A parcel drone carries its load on a flat cradle over two cross rails between the skids. At each of the four corners a fitting joins rail, skid and cradle. Please design it.

Use the skid's axis as datum, with "inboard" toward the aircraft's middle.

The skid is a level 12 mm tube with a level 2.5 mm hole through it at the rail. The rail is a 10 mm tube, square to the skid, with its axis 15.5 mm above. It comes from inboard and ends 5 mm outboard. The cradle's underside is 20.5 mm above the datum and its edge 14 mm inboard; it should rest on the rail itself. Two M3 screws go up through the cradle 22 mm inboard, 9.5 mm either side of the rail. The ground is 12.5 mm below. The skid stands on 25 mm foam tips, pushed over its ends up to 7 mm from the rail's axis.

At a 3 g landing each corner takes 11 N down. The skid must come free of the fitting for repair; the rail need not. We build 200 a year, for use on wet grass.

Two tubes cross at different heights and a plate rests on top. I print this in PA12 as one body.

The skid runs in a sleeve 14 mm wide with a 2.4 mm wall, which clears the ground by 4 mm. A spring pin through the 2.5 mm hole places it. The pin alone does not free the fitting, since the rail ties it to the one on the other skid, and the cradle holds both. Pull the foam tips off that end of both skids, undo the four cradle screws at this rail and drive out the pins at both its ends. Then the rail slides off the skids with its two fittings.

The rail is bonded, in a 10.2 mm bore that takes its last 33 mm and is closed at the outer end. The rail's top is level with the cradle's underside. So the bore is cut open above, from 13 mm inboard on, and the cradle lies on the bare tube. Its weight goes into the rail and not into a thin nylon roof. The remaining 18 mm of the bore is closed all round.

Two ears, 4 mm thick, reach out beside the rail for the screws. Pockets of 6.2 mm below them clear the screw heads where they pass the rail's socket.

CAD program (build123d, mm):

```python
"""Rail fitting. About the skid's axis; the rail comes in from -y."""

from build123d import *

UP = (Align.CENTER, Align.CENTER, Align.MIN)
DOWN = (Align.CENTER, Align.CENTER, Align.MAX)
M3_CLEAR = 3.4
LEAD_IN = 0.5
BOND = 0.2  # play of a tube that is bonded or pinned in a nylon fitting
SKID_D = 12
SKID_Y = 140
FOAM_D = 25
SKID_Z = FOAM_D / 2
TEE_SLEEVE_D = 17
PIN_D = 2.5
RAIL_D = 10
RAIL_LENGTH = 290
CRADLE_Z = 33
RAIL_Z = CRADLE_Z - RAIL_D / 2
FITTING_WIDE, FITTING_SOCKET_D, FITTING_EAR_T = 14, 14, 4
CRADLE_Y = 126
STRAP_SCREW_X, STRAP_SCREW_Y = 9.5, 118
BAR_LENGTH = 30


def outline(points, plane=Plane.XZ):
    """A closed outline; on the XZ plane it is the half section of a turned piece, as (radius, z)."""
    with BuildSketch(plane) as sketch:
        Polygon(*points, align=None)
    return sketch.sketch


def skid_bore(length):
    """Half section, about x, of a seat for the skid with a lead-in at each end."""
    bore, end = (SKID_D + BOND) / 2, length / 2
    return outline([(-end, 0), (-end, bore + LEAD_IN), (LEAD_IN - end, bore), (end - LEAD_IN, bore), (end, bore + LEAD_IN), (end, 0)], Plane.XY)


rail_z, top = RAIL_Z - SKID_Z, CRADLE_Z - SKID_Z
ear_y, edge_y, end_y = STRAP_SCREW_Y - SKID_Y, CRADLE_Y - SKID_Y + 1, RAIL_LENGTH / 2 - SKID_Y
mouth_y, bore = ear_y - 6, (RAIL_D + BOND) / 2
with BuildPart() as fitting:
    Cylinder(TEE_SLEEVE_D / 2, FITTING_WIDE, rotation=(0, 90, 0))
    Box(FITTING_SOCKET_D - 4, TEE_SLEEVE_D - 4, rail_z, align=UP)
    with BuildSketch(Plane.XZ.offset(-end_y - 2)):
        with Locations((0, rail_z)):
            Circle(FITTING_SOCKET_D / 2 - 0.1)
    extrude(amount=end_y + 2 - mouth_y)
    with BuildSketch(Plane.XY.offset(top)):
        with Locations((0, ear_y)):
            SlotCenterToCenter(2 * STRAP_SCREW_X, 9)
    extrude(amount=-FITTING_EAR_T)
    with BuildSketch(Plane.XZ.offset(-end_y)):
        with Locations((0, rail_z)):
            Circle(bore)
    extrude(amount=end_y - mouth_y, mode=Mode.SUBTRACT)
    with Locations((0, edge_y, top)):  # the cradle lies on the bare rail
        Box(BAR_LENGTH, 30, 5, align=(Align.CENTER, Align.MAX, Align.MIN), mode=Mode.SUBTRACT)
        Box(RAIL_D - 2, 30, 5, align=(Align.CENTER, Align.MAX, Align.MAX), mode=Mode.SUBTRACT)
    with Locations((STRAP_SCREW_X, ear_y, top - FITTING_EAR_T), (-STRAP_SCREW_X, ear_y, top - FITTING_EAR_T)):
        Cylinder(3.1, RAIL_D, align=DOWN, mode=Mode.SUBTRACT)
        Cylinder(M3_CLEAR / 2, FITTING_EAR_T, align=UP, mode=Mode.SUBTRACT)
    revolve(skid_bore(FITTING_WIDE), Axis.X, mode=Mode.SUBTRACT)
    Cylinder(PIN_D / 2, TEE_SLEEVE_D + 1, rotation=(90, 0, 0), mode=Mode.SUBTRACT)

result = fitting.part
```
